- Seals the place where four leads leave a motor's housing and takes any pull on them. Datum: the motor's axis; z = 0 is the joint face that closes the opening.
- Opening: a notch in the -X wall, 16 wide at z = 0, narrowing to 14.6 at its floor, z = 12.5. The wall runs from 39.5 to 42.5 from the axis at z = 0 and thickens slightly inward with depth.
- A flat steel stack closes the notch at z = 0 and must not be held off the housing.
- Leads: 1.75 across, at z = 8.4 and y = ±1.6 and ±4.8, pulled through before fitting.
- Inside, plastic parts begin 37.5 from the axis. Outside there is room to 50.
- A 10 N tug on one lead must not reach its solder joint.
- Housing up to 100 °C, air down to -20 °C; IP40.
- 50,000 a year.

It has to grip, seal and stay elastic from -20 to 100 °C, so I mould it in EPDM rubber, with pins in the tool for the lead holes.

The block is 6.3 thick and fills the notch. It is 19 wide, so lips overlap the wall by 1.5 a side, inside and out, and a pull cannot draw it through. The outer lip stands 1.5 proud. The inner face stops at 37.7, clear of the plastic parts.

Each lead has its own hole of 1.4, 20% under its size, gripping over the full 6.3. I estimate 15 N a lead, to be tested.

A pad stands 1.5 above the joint face, and the stack squeezes it flat: 1.5 of 14, or 11%. The pad is 14.5 wide in a 16 notch and set 0.5 in from the wall's outer face, so the rubber can spread without creeping into the joint.

The part in CadQuery (millimetres):

```python
"""Grommet. Grips the four leads and slides into the lead notch, its lip proud of the bell's side; drawn at its free height."""

import math
import cadquery as cq

SIDE = 85
DRAFT, CORE_DRAFT = 1, 3
STOCK = 0.4
BLEND = 0.5
WALL = 3
EXIT_W, EXIT_DEPTH = 16, 12.5  # lead notch
LINER_DRAFT = 0.5
CHEEK_H = 7.4
LEAD_PITCH, LEAD_ROOM = 3.2, 2  # inside the housing the leads, 1.75 across, have a gap 2 high
PAD_OUT = 32.5
LEAD_Z = CHEEK_H + LEAD_ROOM / 2
LEAD_PADS = [(-PAD_OUT, row * LEAD_PITCH) for row in (0.5, 1.5, -1.5, -0.5)]
GROMMET_T, GROMMET_LIP, GROMMET_SQUEEZE, GROMMET_HOLE = 6.3, 1.5, 1.5, 1.4  # squeezed 11%, holes 20% under the leads


def slope(degrees):
    return math.tan(math.radians(degrees))


def lead_notch():
    return (
        cq.Workplane("XY", origin=((WALL - SIDE) / 2, 0, -STOCK))
        .rect(3 * WALL, EXIT_W)
        .extrude(EXIT_DEPTH + STOCK, taper=CORE_DRAFT)
    )


def bell_wall():
    """The bell's side wall around the lead notch, drafted outside and in."""
    height = EXIT_DEPTH + STOCK
    outer, inner = -SIDE / 2, WALL - SIDE / 2
    return (
        cq.Workplane("XZ")
        .polyline([
            (outer, -STOCK),
            (inner, -STOCK),
            (inner + height * slope(CORE_DRAFT), EXIT_DEPTH),
            (outer + height * slope(DRAFT), EXIT_DEPTH),
        ])
        .close()
        .extrude(EXIT_W, both=True)
        .cut(lead_notch())
    )


profile = cq.Sketch().rect(GROMMET_T, EXIT_W + 2 * GROMMET_LIP).vertices().fillet(0.6)
grommet = (
    cq.Workplane("XY", origin=(-SIDE / 2 - GROMMET_LIP + GROMMET_T / 2, 0, 0))
    .placeSketch(profile)
    .extrude(EXIT_DEPTH, taper=LINER_DRAFT)
    .cut(bell_wall())
)

# the stator squeezes this pad, which stays clear of the joint
pad = (
    cq.Workplane("YX", origin=(BLEND - SIDE / 2 + WALL / 2, 0, 0))
    .rect(EXIT_W - GROMMET_SQUEEZE, WALL)
    .extrude(GROMMET_SQUEEZE, taper=15)
)

leads = (
    cq.Workplane("YZ")
    .pushPoints([(y, LEAD_Z) for _, y in LEAD_PADS])
    .circle(GROMMET_HOLE / 2)
    .extrude(-SIDE)
)

result = grommet.union(pad).cut(leads)
```
